A builder pushes a cross axle (4.78 mm across, arms 1.8 thick) through this driven socket from either end, with up to 30 N. Heights are from the plane on which the product stands: the part turns in a bush of 6.9 mm bore with its top face at 2.3 and one of 8.5 mm bore from 11.55 to 14.5, whose 12.3 mm housing boss comes down to 11.7; it is driven by a nylon pinion (11 teeth, module 0.6, shift +0.35) 13.02 mm away, slowed 2.91 times, with teeth up to 12.7, and it drives a zinc idler (12 teeth, shift +0.25) 9.0 mm away, 1.42 times as fast, with teeth from 5.9 to 9.4 and a pin that ends at 9.5. It carries 0.12 N m at stall, or 23 N at the idler, at up to 1,760 rpm in grease, and 100,000 are needed a year.

Socket, journals and both gears come as one acetal moulding, which slides well in bushes and suits nylon and zinc teeth.

The ratios give 32 and 17 teeth. The large wheel starts at 9.9 mm, so it passes 0.4 mm over the idler's pin. Its upper side is dished down to 11.2, which lets the upper bush and its boss sit inside it and keeps the part short. A ring 10 mm across, at 11.4, takes upward thrust.

Below, a 7.6 mm shoulder stands on the lower bush: 30 N on 8 mm² is 3.8 MPa. Both stops leave 0.15 mm of float. The journals are 6.7 and 8.3 mm.

The socket is 4.8 mm across with 1.85 mm slots, drafted from the middle so that two cores can form it. Four small ribs at each of two levels close it to 4.73 mm, so it grips an axle from either end.

The part in build123d (millimetres):

```python
"""Inner output. Red hub with the last wheel of the reduction and the pinion that drives the zinc idler."""

import math
from build123d import *

GRID = 8
PIN_CBORE_D = 6.2
AXLE_D = 4.8  # at the socket's waist; the axle itself is 4.78 x 1.8
AXLE_SLOT = 1.85
DRAFT = 0.6
LEAD_IN = 0.3
INNER_WHEEL = (0.6, 32, -0.15, 0.06)
INNER_PINION = (0.6, 17, 0.3, 0.04)
PRESSURE_ANGLE = 20
MID_LEVEL = (5.9, 9.4)
TOP_LEVEL = (9.9, 12.8)
WEB, WEB_FILLET, HUB_FILLET = 1.3, 0.4, 0.15
RIM = 1.2  # under the roots of the teeth


def involute(angle):
    return math.tan(angle) - angle


ARM_H = 2 * GRID
HUB_D = 8.3
HUB_FOOT = 0.2
HUB_COLLAR_Z = (15.5, 15.9)  # the inner socket stands in a raised collar
SOCKET_LEAD_IN, SOCKET_MOUTH_D = 0.8, 4.2
SOCKET_CORNER_R, SOCKET_DRAFT = 0.4, 0.2
GRIP_D, GRIP_RIB_R, GRIP_RIB_L = 4.73, 0.4, 3  # four ribs pinch the axle's arms by 0.05 and hold it with about 6 N
GRIP_LEVELS = (GRID / 2, ARM_H - GRID / 2)  # for an axle from either side
JOURNAL_D = 6.7  # lower end
SHOULDER_D, SHOULDER_Z = 7.6, 2.45
THRUST_D, THRUST_Z = 10, 11.4


def level(z):
    return Plane.XY.offset(z)


def rod(at, d, z0, z1, taper=0):
    """Round boss or hole from z0 to z1, d across at z0."""
    with BuildPart() as round_body:
        with BuildSketch(level(z0)), Locations(at):
            Circle(d / 2)
        extrude(amount=z1 - z0, taper=taper)
    return round_body.part


def rectangle(x0, x1, y0, y1):
    return [(x0, y0), (x1, y0), (x1, y1), (x0, y1)]


def root_r(gear):
    module, teeth, shift, _ = gear
    return module * (teeth / 2 - 1.25 + shift)


def tip_r(gear):
    module, teeth, shift, _ = gear
    return module * (teeth / 2 + 1 + shift)


def toothed(gear, z, inset=0):
    """Outline of an involute spur gear at height z, with a tooth on +x; inset draws it in for draft."""
    module, teeth, shift, thinning = gear
    alpha = math.radians(PRESSURE_ANGLE)
    pitch, root, tip = module * teeth / 2, root_r(gear) - inset, tip_r(gear) - inset
    base = pitch * math.cos(alpha)
    thick = module * (math.pi / 2 + 2 * shift * math.tan(alpha)) - thinning - 2 * inset / math.cos(alpha)
    foot = root + module / 4  # the mate's tips stay above the round root
    start = max(base, foot)

    def point(r, side, k):
        roll = math.acos(min(base / r, 1))
        turn = 2 * math.pi * k / teeth + side * (thick / (2 * pitch) + involute(alpha) - involute(roll))
        return r * math.cos(turn), r * math.sin(turn)

    with BuildSketch(level(z)) as outline:
        with BuildLine():
            for k in range(teeth):
                for side in (-1, 1):
                    Spline(*[point(start + (tip - start) * f, side, k) for f in (0, 0.15, 0.5, 1)])
                    if start > foot:
                        Line(point(foot, side, k), point(start, side, k))
                RadiusArc(point(tip, -1, k), point(tip, 1, k), -tip)
                ThreePointArc(point(foot, 1, k), point(root, 0, k + 0.5), point(foot, -1, k + 1))
        make_face()
    return outline.sketch


def coring(inner, outer, mouth, floor, hub_r=WEB_FILLET):
    """Ring groove between hub and rim that leaves the web."""
    with BuildPart() as groove:
        with BuildSketch(Plane.XZ) as section:
            Polygon(*rectangle(inner, outer, *sorted((mouth, floor))), align=None)
            fillet(section.vertices().sort_by_distance((outer, floor))[0], WEB_FILLET)
            fillet(section.vertices().sort_by_distance((inner, floor))[0], hub_r)
        revolve(axis=Axis.Z)
    return groove.part


def output_hub(top):
    """Both journals of an output, with the shoulder that stands on the lower bush."""
    with BuildPart() as hub:
        add(rod((0, 0), JOURNAL_D, HUB_FOOT, SHOULDER_Z))
        add(rod((0, 0), SHOULDER_D, SHOULDER_Z, MID_LEVEL[0], taper=-DRAFT))
        add(rod((0, 0), HUB_D, MID_LEVEL[0], top))
        chamfer(hub.edges().group_by(Axis.Z)[0], LEAD_IN)
        fillet(hub.edges().group_by(Axis.Z)[-1], LEAD_IN)
    return hub.part


def axle_socket(mouth):
    """Socket for the block system's cross axle, right through, with a lead-in at each end and ribs that grip."""
    with BuildPart() as rib:
        with BuildSketch(Plane.XZ):
            with BuildLine():
                ThreePointArc((0, -GRIP_RIB_L / 2), (GRIP_RIB_R, 0), (0, GRIP_RIB_L / 2))
                Line((0, GRIP_RIB_L / 2), (0, -GRIP_RIB_L / 2))
            make_face()
        revolve(axis=Axis.Z)
    with BuildPart() as socket:
        with BuildSketch(level(ARM_H / 2)) as cross:
            Rectangle(AXLE_D + 1, AXLE_SLOT)
            Rectangle(AXLE_SLOT, AXLE_D + 1)
            fillet([v for v in cross.vertices() if math.hypot(v.X, v.Y) < AXLE_SLOT], SOCKET_CORNER_R)
            Circle(AXLE_D / 2, mode=Mode.INTERSECT)
        extrude(amount=ARM_H / 2, both=True, taper=-SOCKET_DRAFT)
        with Locations(*[(0, 0, z) for z in GRIP_LEVELS]), PolarLocations(GRIP_D / 2 + GRIP_RIB_R, 4):
            add(rib.part, mode=Mode.SUBTRACT)
        add(rod((0, 0), SOCKET_MOUTH_D, mouth, mouth - SOCKET_LEAD_IN, taper=45))
        add(rod((0, 0), SOCKET_MOUTH_D, HUB_FOOT, HUB_FOOT + SOCKET_LEAD_IN, taper=45))
    return socket.part


with BuildPart() as output:
    add(output_hub(HUB_COLLAR_Z[0]))
    add(rod((0, 0), PIN_CBORE_D, *HUB_COLLAR_Z))
    inset = (TOP_LEVEL[0] - MID_LEVEL[0]) * math.tan(math.radians(DRAFT))
    loft([toothed(INNER_PINION, MID_LEVEL[0], inset), toothed(INNER_PINION, TOP_LEVEL[0])], ruled=True)
    extrude(toothed(INNER_WHEEL, TOP_LEVEL[0]), amount=TOP_LEVEL[1] - TOP_LEVEL[0])
    add(coring(HUB_D / 2, root_r(INNER_WHEEL) - RIM, TOP_LEVEL[1], TOP_LEVEL[0] + WEB, HUB_FILLET), mode=Mode.SUBTRACT)
    add(rod((0, 0), THRUST_D, TOP_LEVEL[0], THRUST_Z))
    add(axle_socket(HUB_COLLAR_Z[1]), mode=Mode.SUBTRACT)

result = output.part
```
